Seal and strain relief where a flat lead leaves a servo's plastic base.
- Datum: base's underside, in its outer end face, on the lead's centre line.
- Notch: 5.6 mm wide, floor at 1.4 mm, open at the top, through a 2 mm wall. The metal case closes it at 5.2 mm, where 1 degree of draft on each side has widened it to 5.73 mm.
- Inside, the wall leans in by 1 degree towards the base's floor, which lies at 1.1 mm and meets it in a 0.5 mm radius.
- On each side of the notch the base carries a spigot up to 5.9 mm, and within it a lip up to 6.35 mm, 0.65 mm thick. The spigot's outer face lies 0.7 mm in from the end face. A sealing cord runs on the spigot and must be carried across the gap.
- Lead: three cores of 1.2 mm, side by side at 1.25 mm pitch, centred at 2.8 mm. It is threaded through before soldering.
- Load: hand pulls on the lead, from outside.
- Outside, a 10 mm wide slot in the chassis gives it room.
- Mud, spray, some grease; 10,000 a year.

It has to seal against four surfaces and round three cores, so it is soft and slightly too big for its notch. Nitrile rubber stands the grease, and the shape is pressed in a mould with a loose blade for the lead's slot.

The neck is 6.2 mm wide in the 5.6 mm notch, and runs from 1.1 to 5.5 mm in height. Notch and case therefore squeeze it by 0.3 mm on every side, falling to 0.23 mm where the notch's sloping sides meet the case. On top it repeats the base's spigot and lip, up to 5.9 and 6.35 mm, so the sealing cord finds an unbroken seat.

A flange 0.8 mm thick and 7.6 mm wide on each side of the wall keeps it from being pulled out or pushed in. The inner one stands on the base's floor. It starts 0.1 mm clear of the wall's top edge; the wall's slope narrows that gap to 0.01 mm at the floor, where the flange's soft lower edge yields by 0.2 mm to the radius.

The lead's slot has three lobes of 1 mm, joined by a 0.4 mm web. Each lobe grips its 1.2 mm core, which seals it and takes the pull off the solder.

The part in CadQuery (millimetres):

```python
"""Grommet. Its origin lies under the lead, in the cover's outer face. The notch and the case's rim squeeze its neck."""

import cadquery as cq

LENGTH = 40.7
SCREW_X = 17.6
LEAD_IN = 0.3
PLAY = 0.1
COVER_H = 5.2
COVER_FLOOR = 1.1
SPIGOT_R, SPIGOT_H, LIP_R, LIP_H, LIP_T = 2.05, 0.7, 1.4, 1.15, 0.65  # the gasket lies on the spigot, round the lip
NOTCH_W, NOTCH_Z, LEAD_Z = 5.6, 1.4, 2.8
CORE_PITCH = 1.25
GROMMET_W, GROMMET_FLANGE, GROMMET_SQUEEZE, GRIP_D, GRIP_WEB = 7.6, 0.8, 0.3, 1, 0.4


def lead_slot(length):
    """The flat lead's three-lobed section, undersize, so that the rubber seals it and takes its pull."""
    plane = cq.Workplane("YZ", origin=(0, 0, LEAD_Z))
    web = plane.rect(2 * CORE_PITCH, GRIP_WEB).extrude(length, both=True)
    cores = plane.rarray(CORE_PITCH, CORE_PITCH, 3, 1).circle(GRIP_D / 2).extrude(length, both=True)
    return web.union(cores)


wall, neck_w = LENGTH / 2 - SCREW_X - LIP_R + LIP_T, NOTCH_W + 2 * GROMMET_SQUEEZE
grommet = cq.Workplane(origin=(-wall - PLAY, 0, NOTCH_Z - GROMMET_SQUEEZE)).box(
    wall + PLAY, neck_w, COVER_H - NOTCH_Z + 2 * GROMMET_SQUEEZE, centered=(False, True, False)
)
# It carries the cover's spigot and lip across the notch
for thickness, height in ((SPIGOT_R - LIP_R + LIP_T, SPIGOT_H), (LIP_T, LIP_H)):
    grommet = grommet.union(
        cq.Workplane(origin=(-wall, 0, NOTCH_Z)).box(
            thickness, neck_w, COVER_H + height - NOTCH_Z, centered=(False, True, False)
        )
    )
for x in (GROMMET_FLANGE / 2, -wall - PLAY - GROMMET_FLANGE / 2):
    grommet = grommet.union(
        cq.Workplane(origin=(x, 0, COVER_FLOOR))
        .box(GROMMET_FLANGE, GROMMET_W, COVER_H - COVER_FLOOR - PLAY, centered=(True, True, False))
        .edges("|Z")
        .fillet(LEAD_IN)
    )

result = grommet.cut(lead_slot(2 * wall))
```
